A pleated fabric skirt closes the space under a lifting deck. Its hem, 1 mm thick, has to be clamped along each long side, to the body below and to the deck above. Design the clamp for one long side; it should fit all four places.

With x = 0 at the side's middle, the steel underneath has M5 threads at x = -1,050, -630, -210, 210, 630 and 1,050, all in one line. They are drilled before the steel is welded, so some will be off by a few tenths. Button head screws M5 x 10 with 9.5 mm heads are to be used, and the hem has 7 mm holes. At the body, clamps of the short sides begin at x = -1,115 and 1,115. The hem pulls only lightly, but dust must not creep through between the screws. 160 needed a year.

The clamp has to hold a soft hem with the force of six screws. A flat strip of mild steel S235, 3 mm thick and 20 wide, does that, and laser cutting makes outline and holes in one go.

Alone, the strip would not keep the dust out. Between screws 420 apart, a pressure of only 0.01 N/mm² on the hem, or 0.2 N per mm of strip, would bow it by 0.2 x 420⁴ / (384 x 210,000 x 45) = 1.7 mm, so midway the hem is hardly pressed at all. Double-sided butyl tape, 1 mm thick and 20 wide, is therefore laid between hem and steel along the whole strip, and the hem is pressed onto it by hand before the strip goes on. It seals by sticking, and leaves the screws 5 mm for their threads.

It is 2,200 long. That leaves 15 to the neighbouring clamps and carries the pressure 50 past the last screws, toward the corners of the skirt.

The holes are 6.5 across, 1 more than usual for M5. Over 2.1 m of welded steel this lets each screw find its thread with 0.75 to spare on every side, and the 9.5 head still covers the hole. Beside a hole 6.75 of metal remains.

All holes lie on the centreline and are symmetrical about the middle, so the strip can be turned end for end or over, and one piece fits both levels and both sides.

The model, in FreeCAD:

```python
"""Side strip."""

import FreeCAD as App
import Part
from FreeCAD import Vector

STRIP_W = 20
STRIP_T = 3  # too limp to seal between the screws: butyl tape, 1 x 20, lies between hem and steel
SIDE_STRIP_L = 2200
SIDE_STRIP_HOLES = [-1050, -630, -210, 210, 630, 1050]
CLEARANCE = {3: 3.4, 4: 4.5, 5: 5.5, 6: 6.6, 8: 9, 10: 11, 12: 13.5, 16: 17.5}


length = SIDE_STRIP_L
width = STRIP_W
thickness = STRIP_T
hole = CLEARANCE[5] + 1
places = SIDE_STRIP_HOLES

bar = Part.makeBox(length, width, thickness, Vector(-length / 2, -width / 2, 0))
bar = bar.cut([Part.makeCylinder(hole / 2, thickness + 2, Vector(x, 0, -1)) for x in places])

result = bar
Part.show(result)
```
